- Job: the finger lever of a plier stapler. It turns on a front pin and lifts the lower arm through a ramped shoe.
- Datum: front pin axis, x forward, z up, in the handle's own axes.
- Front pin: 4 mm shank with a 3 mm end. It also crosses the cover, 24 mm wide, which sits between the handle's sides.
- Lower arm: 20 mm wide, 21.5 mm over its pin heads. It nests in the handle when shut, and its knee then comes down to x −34, z −36.
- Shoe: 13.2 mm wide and 16.5 mm long, on a flat centred at x −61.4, z −33.3 that falls 5° forward; two 3 mm rivets, 7.5 mm apart.
- At full opening, two stop edges on the arm stand at x −40.5, z −21, from 10 to 13.5 mm either side of centre. The handle must rest on them.
- Load: 250 N from four fingers centred at x −105; 930 N on the shoe.
- Hangs on a 4 mm hook. Bare hands, indoors; 100,000 a year.

One pressed channel does the whole job: S355 sheet, 1.6 mm, blanked, formed, trimmed and pierced, then tumbled and painted.

The grip is 25 mm wide outside, which leaves 21.8 mm inside for the arm and its pin heads. Above the grip the sides step out to 27.8 mm and pass the cover with 0.3 mm to spare on each side.

The web under the fingers runs from x −144 to −52, long enough for four fingers. It stops there because the arm's knee needs the room ahead. From there only the two cheeks reach the pin.

Just behind the shoe the sides are about 15.7 mm deep. The fingers bend them with 250 × 36.5 = 9.1 N·m, about 70 MPa on the two walls alone.

A small lobe under each cheek meets the arm's stop edge, so opening needs no extra piece. A 5 mm hole near the tail takes the hook.

The part in CadQuery (millimetres):

```python
"""Handle."""

import math

import cadquery as cq

PLAY = 0.2
GAP = 0.3
FRONT_D = 4
FRONT_TENON = 3
RIVET_D = 3
COVER_W = 24
HANDLE_T, HANDLE_R, GRIP_W = 1.6, 3.6, 25
WEB_X, WEB_Z, WEB_R, WEB_SLOPE = -100, -31.5, 250, 5
GRIP_SIDE = [(-68.5, -18.5, 2), (-105, -20, 120), (-144, -31.5, 1), (-144, -38, 0), (-52, -38, 0), (-52, -33, 5)]
CHEEK_R, CHEEK_REAR, CHEEK_SLOPE = 4.2, -55, 18.5
NECK_X, NECK_Z, NECK_R = -47.5, -19, 2
LOBE_X, LOBE_Z, LOBE_W, LOBE_ROOT = -41.5, -22.5, 2.5, -39.3  # the lobes meet the arm's stops
STEP_Z, STEP_SLOPE, STEP_R = -20, 30, 1.5  # the cheeks step out round the cover
HANG_X, HANG_D = -136.5, 5
SHOE_X = -61.5
SHOE_PITCH = 7.5


def slope(angle):
    return math.tan(math.radians(angle))


def handle_web(x):
    return WEB_Z - abs(x - WEB_X) * slope(WEB_SLOPE)


SHOE_SEAT = cq.Workplane(
    cq.Plane(
        origin=(SHOE_X, 0, handle_web(SHOE_X)),
        xDir=(1, 0, -slope(WEB_SLOPE)),
        normal=(slope(WEB_SLOPE), 0, 1),
    )
).workplane(offset=HANDLE_T)
CHEEK_W = COVER_W + 2 * (GAP + HANDLE_T)
HANDLE_BACK = [(-150, handle_web(-150), 0), (WEB_X, WEB_Z, WEB_R), (10, handle_web(10), 0)]
CHEEK_TIP = CHEEK_R / slope(CHEEK_SLOPE / 2)
HANDLE_SIDE = [*GRIP_SIDE, (NECK_X, NECK_Z, NECK_R), (LOBE_X - LOBE_W, NECK_Z, 1), (LOBE_X - LOBE_W, LOBE_Z, 1),
               (LOBE_X, LOBE_Z, 1), (LOBE_ROOT, CHEEK_R - (CHEEK_TIP - LOBE_ROOT) * slope(CHEEK_SLOPE), NECK_R),
               (CHEEK_TIP, CHEEK_R, CHEEK_R), (CHEEK_REAR, CHEEK_R, 4)]


def rounded(corners):
    """A polygon with rounded corners."""
    points = [corner[:2] for corner in corners]
    sketch = cq.Sketch().polygon([*points, points[0]])
    for u, v, radius in corners:
        if radius:
            corner = cq.selectors.NearestToPointSelector((u, v, 0))
            sketch = sketch.vertices(corner).fillet(radius).reset()
    return sketch


def symmetric(half):
    """A cross section, from the corners of one side."""
    return rounded(half + [(-y, z, radius) for y, z, radius in reversed(half)])


def prism(corners, width=2 * CHEEK_W):
    """A side outline, extruded to both sides."""
    return cq.Workplane("XZ", origin=(0, width / 2, 0)).placeSketch(rounded(corners)).extrude(width)


def trough(back, mouth, width, radius, inset):
    """The solid form of a pressed channel with a curved back, inset from its outer face."""
    rise = inset / math.cos(math.radians(WEB_SLOPE))
    back = [(x, z + rise, r + inset if r else 0) for x, z, r in back]
    return (
        prism([*back, (back[-1][0], mouth, 0), (back[0][0], mouth, 0)], width - 2 * inset)
        .faces("|Y")
        .edges()
        .filter(lambda edge: edge.Center().z < STEP_Z)  # the edges along the back
        .fillet(radius - inset)
    )


def cross_holes(x, z, near, far):
    """Holes for a pin's shank in the near wall and for its end in the far one."""
    plane = cq.Workplane("XZ", origin=(x, 0, z))
    shank = plane.circle((near + PLAY) / 2).extrude(CHEEK_W)
    end = cq.Workplane("XZ", origin=(x, 0, z)).circle((far + PLAY) / 2).extrude(-CHEEK_W)
    return shank.union(end)


def handle_form(inset):
    low, high, z = GRIP_W / 2 - inset, CHEEK_W / 2 - inset, STEP_Z + inset * slope(STEP_SLOPE / 2)
    cheek = [(low, STEP_Z - 4, 0), (low, z, STEP_R + inset),
             (high, z + (high - low) / slope(STEP_SLOPE), STEP_R + HANDLE_T - inset), (high, 10, 0)]
    cheeks = (
        cq.Workplane("YZ", origin=(HANDLE_BACK[0][0], 0, 0))
        .placeSketch(symmetric(cheek))
        .extrude(HANDLE_BACK[-1][0] - HANDLE_BACK[0][0])
    )
    return trough(HANDLE_BACK, 10, GRIP_W, HANDLE_R, inset).union(cheeks)


result = (
    handle_form(0)
    .cut(handle_form(HANDLE_T))
    .intersect(prism(HANDLE_SIDE))
    .cut(cross_holes(0, 0, FRONT_D, FRONT_TENON))
    .copyWorkplane(cq.Workplane("XY"))
    .pushPoints([(HANG_X, 0)])
    .hole(HANG_D)
    .copyWorkplane(SHOE_SEAT)
    .rarray(SHOE_PITCH, 1, 2, 1)
    .hole(RIVET_D + PLAY)
)
```
